A black insert is wanted for the top of a toy robot's orange head, 200,000 a year. The head comes in two halves that close along z. Origin in the middle of their seam; y up, z toward the face; mm.

The halves leave an opening whose half widths at y 26.5, less 0.1 of play, are 4.8 at z 10, 10.7 at z 0 and 8.6 at z −4. Its flanks lean 15° inward going up. Inside, two ribs 1 mm wide run fore and aft at x ±3, with their tops at y 24. The head's skin peaks at y 27.

A child may lean on it with 50 N, and fingernails will try to lift it. It must not rattle out in a fall, and the black must not wear off.

The opening narrows upward, and that can do the fastening. I give the insert the same 15° flanks, so it is wider inside than outside. Once the head's halves close, it can't be pulled out, and it needs no screw or glue.

It is moulded in black ABS as a shallow cap with 1.4 mm walls, open below, so it cools evenly and draws straight off its core. The upright corners are rounded. The top is gently domed and peaks at y 27.1, practically level with the head, which gives fingernails little to catch.

Pressed down, the flanks move away from the head and carry nothing. The cap's rim then stands on the two ribs at four crossings of about 1.4 × 1 mm. With 50 N that is 9 MPa, which ABS carries.

The part in CadQuery (millimetres):

```python
"""Crown."""

from math import cos, radians, sin, tan
import cadquery as cq

WALL = 1.4
CROWN = [(4.8, 10), (10.7, 0), (8.6, -4)]
CROWN_TOP = 27.1
CROWN_FOOT = 24
CROWN_R_ACROSS = 82
CROWN_R_ALONG = 52
CROWN_TAPER = 15


def mirrored(half):
    """An outline from its right half."""
    return [*half, *((-x, y) for x, y in reversed(half) if x)]


def crown_plug(grow=0):
    """The crown insert's tapered outline, standing on Y = CROWN_FOOT."""
    spread = (CROWN_TOP - 0.6 - CROWN_FOOT) * tan(radians(CROWN_TAPER))
    foot = cq.Plane(origin=(0, CROWN_FOOT, 0), xDir=(1, 0, 0), normal=(0, 1, 0))
    outline = (
        cq.Workplane(foot)
        .polyline(mirrored([(x, -z) for x, z in CROWN]))
        .close()
        .offset2D(spread + grow, "intersection")
        .val()
    )
    outline = outline.fillet2D(2.2 + grow, outline.Vertices())
    return (
        cq.Workplane(foot)
        .add(outline)
        .toPending()
        .extrude(CROWN_TOP + 1 + grow - CROWN_FOOT, taper=CROWN_TAPER)
    )


def under_crown(depth):
    axis = CROWN_TOP - CROWN_R_ACROSS
    centre = CROWN_TOP - CROWN_R_ALONG
    radius = CROWN_R_ALONG - depth
    y = centre + radius * cos(radians(20))
    dz = radius * sin(radians(20))
    return (
        cq.Workplane("YZ")
        .moveTo(0, -0.5 - dz)
        .lineTo(y, -0.5 - dz)
        .threePointArc((centre + radius, -0.5), (y, -0.5 + dz))
        .lineTo(0, -0.5 + dz)
        .close()
        .revolve(30, (axis, 0), (axis, 1))
        .rotate((0, axis, 0), (0, axis, 1), -15)
    )


def make_crown():
    cavity = crown_plug(-WALL).intersect(under_crown(WALL))
    return crown_plug().intersect(under_crown(0)).cut(cavity)


result = make_crown()
```
